Design the seat of a pedal tricycle for children of two to five. It should hold the child from behind and at the sides, with no sharp edge at the thighs.

Datum: midway between the two mounting bolts, level with the axes of the support tubes.

- Support: two level 19 mm steel tubes, 62 mm apart, running fore and aft to 82 mm behind the datum. A U bend joins them in front, reaching 84.5 mm ahead.
- Each tube has an upright 6.6 mm hole at the datum for an M6 × 35 bolt with a 17 mm flat head, and a nut underneath.
- The frame's 42 mm backbone passes below on the centre line. Its top is 50.6 mm below the datum and rises forwards at 28°; the seat must clear it.
- Load: 250 N for hours at a time, and 500 N now and then.
- Sun, rain and wiping down. 50,000 a year.

A pan with a back and sides is one deep shell, and 50,000 a year pays for an injection mould. PP is cheap, tough and indifferent to rain. Sun turns plain PP brittle, so the seat needs a UV-stabilised grade, best coloured with carbon black.

The mould opens along a line tilted 30° forwards, so pan and back both release without slides. The wall is 3.4 mm, thinned to 2.2 mm in an oval recess in the pan and another in the back. The rim rolls outwards and down, which stiffens the shell and gives the thighs a round edge.

Underneath, a grid of ribs saddles the tubes 3.5 mm deep and props the back. The pan lies 19 mm above the tube axes. A solid boss at each bolt takes the clamping force. The bolt holes are slots, 6.8 by 10.2 mm, because they are formed along the tilted draw while the bolts stand upright.

Creep is the weak point. By estimate, a rib reaches PP's lasting limit of 16 MPa at 275 to 310 N. That covers the 250 N rider; 500 N is for short loads only and is to be tested.

The model, in FreeCAD:

```python
"""Seat. The origin lies on the face of the pan, 19 mm above the brief's datum; the front is toward -y."""

import math
import FreeCAD as App
import Part
from FreeCAD import Vector

DRAFT = 0.7
SUPPORT_D = 19
SUPPORT_X = 31
SEAT_WALL = 3.4
SEAT_RECESS = 1.2
SEAT_DRAW = 30
SEAT_OVAL = (56, 38)
SEAT_LIP = 13
SEAT_RIBS, SEAT_GUSSET = 9.5, 93
SEAT = [  # from the nose round to the top of the back: where the pan turns up (x, y), and the rim (x, y, z)
    ((0, -62), (0, -96, 17)), ((26, -62), (30, -97, 9)), ((52, -56), (62, -90, 1)), ((72, -40), (88, -64, 5)), ((84, -16), (101, -25, 15)),
    ((88, 12), (100, 14, 30)), ((82, 40), (103, 48, 68)), ((66, 62), (91, 78, 115)), ((37, 77), (56, 101, 150)), ((0, 82), (0, 110, 163))]
BACK_OVAL, BACK_OVAL_AT = (58, 46), 112  # as seen along the draw of the mould


def sin(degrees):
    return math.sin(math.radians(degrees))


def cos(degrees):
    return math.cos(math.radians(degrees))


def tan(degrees):
    return math.tan(math.radians(degrees))


def rectangle(length, width, z):
    x, y = length / 2, width / 2
    return Part.makePolygon([Vector(-x, -y, z), Vector(x, -y, z), Vector(x, y, z), Vector(-x, y, z), Vector(-x, -y, z)])


def block(length, width, root, tip, draft=DRAFT):
    """A rib or pocket along Z, length by width at its tip and wider toward its root."""
    grow = 2 * abs(tip - root) * tan(draft)
    return Part.makeLoft([rectangle(length + grow, width + grow, root), rectangle(length, width, tip)], True, True)


def ovals(first, last):
    """A loft between two ellipses (z, half width, half depth)."""
    return Part.makeLoft([Part.Wire(Part.Ellipse(Vector(0, 0, z), a, b).toShape()) for z, a, b in (first, last)], True)


def bezier(poles):
    curve = Part.BezierCurve()
    curve.setPoles(poles)
    return curve


def point_along(curves, fraction):
    """The point at a fraction of the total length of a chain of curves."""
    distance = fraction * sum(curve.length() for curve in curves)
    for curve in curves[:-1]:
        if distance <= curve.length():
            break
        distance -= curve.length()
    else:
        curve = curves[-1]
    return curve.value(curve.parameterAtDistance(distance, curve.FirstParameter))


SEAT_PULL = Vector(0, -sin(SEAT_DRAW), cos(SEAT_DRAW))


def seat_lines():
    """Lines on the seat's face all round: from the flat of the pan, up the side and over the rolled rim."""
    stations = SEAT + [((-a, b), (-x, y, z)) for (a, b), (x, y, z) in SEAT[-2:0:-1]]
    rims, lines = [Vector(*rim) for _, rim in stations], []
    for k, ((a, b), _) in enumerate(stations):
        corner, rim = Vector(a, b, 0), rims[k]
        start = corner * (1 / math.hypot(a / (SEAT_OVAL[0] + 2), b / (SEAT_OVAL[1] + 2)))
        out = (rims[(k + 1) % len(rims)] - rims[k - 1]).cross(SEAT_PULL).normalize()
        knee, neck = corner + (rim - corner) * 0.5, rim - (rim - corner).normalize() * 7
        lip = rim + out * 12 - SEAT_PULL * SEAT_LIP
        line = [
            bezier([start, corner, knee]),
            Part.LineSegment(knee, neck),
            bezier([neck, rim + (rim - neck) * 0.5, rim + out * 9.5, lip]),
        ]
        lines.append([point_along(line, 1 - (1 - i / 20) ** 1.8) for i in range(21)])  # closer together toward the rim
    return lines


SEAT_LINES = seat_lines()


def seat_ring(index, depth):
    """A closed line round the seat, so far under its face."""
    lines, points = SEAT_LINES, []
    for k, line in enumerate(lines):
        along = line[min(index + 1, len(line) - 1)] - line[max(index - 1, 0)]
        normal = along.cross(lines[(k + 1) % len(lines)][index] - lines[k - 1][index]).normalize() if index else Vector(0, 0, 1)
        points.append(line[index] - normal * depth)
    curve = Part.BSplineCurve()
    curve.interpolate(Points=points, PeriodicFlag=True, Parameters=[float(i) for i in range(len(points) + 1)])
    return Part.Wire(curve.toShape())


def seat_shell(top, bottom):
    skins = [[seat_ring(i, depth) for i in range(len(SEAT_LINES[0]))] for depth in (top, bottom)]
    lip = [skin[-1] for skin in skins]
    faces = [Part.Face(skin[0]) for skin in skins]
    for rings in (*skins, lip):
        faces += Part.makeLoft(rings, False, False, False, 8).Faces
    shell = Part.makeCompound(faces)
    shell.sewShape()
    solid = Part.Solid(shell.Shells[0])
    if not solid.isValid():
        solid.fix(1e-7, 1e-7, 1e-7)
    return solid


def seat_boss(x):
    """Midway along a bolt between pan and support, with z along the draw of the mould."""
    return App.Placement(Vector(x, 0, -(SEAT_RECESS + SEAT_RIBS) / 2), App.Rotation(Vector(1, 0, 0), SEAT_DRAW))


def seat_hole(x):
    """A slot along the draw, through which the bolt passes upright."""
    shrink = 20 * tan(DRAFT)
    upper = rectangle(6.8 - 2 * 2.5, 10.2 - 2 * 2.5, 10).makeOffset2D(2.5)
    lower = rectangle(6.8 - 2 * 2.5, 10.2 - 2 * 2.5, -10).makeOffset2D(2.5 - shrink)
    hole = Part.makeLoft([upper.Wires[0], lower.Wires[0]], True)
    hole.Placement = seat_boss(x)
    return hole


legs = (-SUPPORT_X, SUPPORT_X)
seat = seat_shell(0, SEAT_WALL)

# the oval in the back
a, b = BACK_OVAL
back = ovals((-40, a - 1, b - 1), (100, a + 3, b + 3))
back.translate(Vector(0, BACK_OVAL_AT, 0))
back.rotate(Vector(0, 0, 0), Vector(1, 0, 0), SEAT_DRAW)
seat = seat.cut(seat_shell(-2, SEAT_RECESS).common(back))

a, b = SEAT_OVAL
seat = seat.cut(ovals((-SEAT_RECESS, a - 1.2, b - 1.2), (0, a, b)))  # the oval in the pan

long_rib = block(1.5, 180, 40, -60, 0.55)
cross_rib = block(140, 1.7, 40, -34, 0.55)
short_rib = block(10, 1.5, 40, -55, 0.55)
parts = [long_rib.translated(Vector(x + s * 5.5, 46, 0)) for x in legs for s in (-1, 1)]
parts += [cross_rib.translated(Vector(0, y, 0)) for y in (-34, 22)]
parts += [short_rib.translated(Vector(x, y, 0)) for x in legs for y in (-18, 10, 34, 46, 58)]
for part in parts:
    part.rotate(Vector(0, 0, 0), Vector(1, 0, 0), SEAT_DRAW)
for x in legs:
    boss = block(12, 15.5, 20, -20, 0.55)
    boss.Placement = seat_boss(x)
    parts.append(boss)
ribs = parts[0].multiFuse(parts[1:])
ribs = ribs.common(Part.makeBox(400, 200 + SEAT_GUSSET, 200, Vector(-200, -200, -SEAT_RIBS - 3.5)))
for x in legs:
    ribs = ribs.cut(Part.makeCylinder(SUPPORT_D / 2, 200, Vector(x, -100, -SEAT_RIBS - SUPPORT_D / 2), Vector(0, 1, 0)))
ribs = ribs.cut(seat_shell(1.5, 2))
seat = seat.fuse(min(ribs.Solids, key=lambda solid: solid.CenterOfMass.z))

for x in legs:
    seat = seat.cut(seat_hole(x))

result = seat
Part.show(result)
```
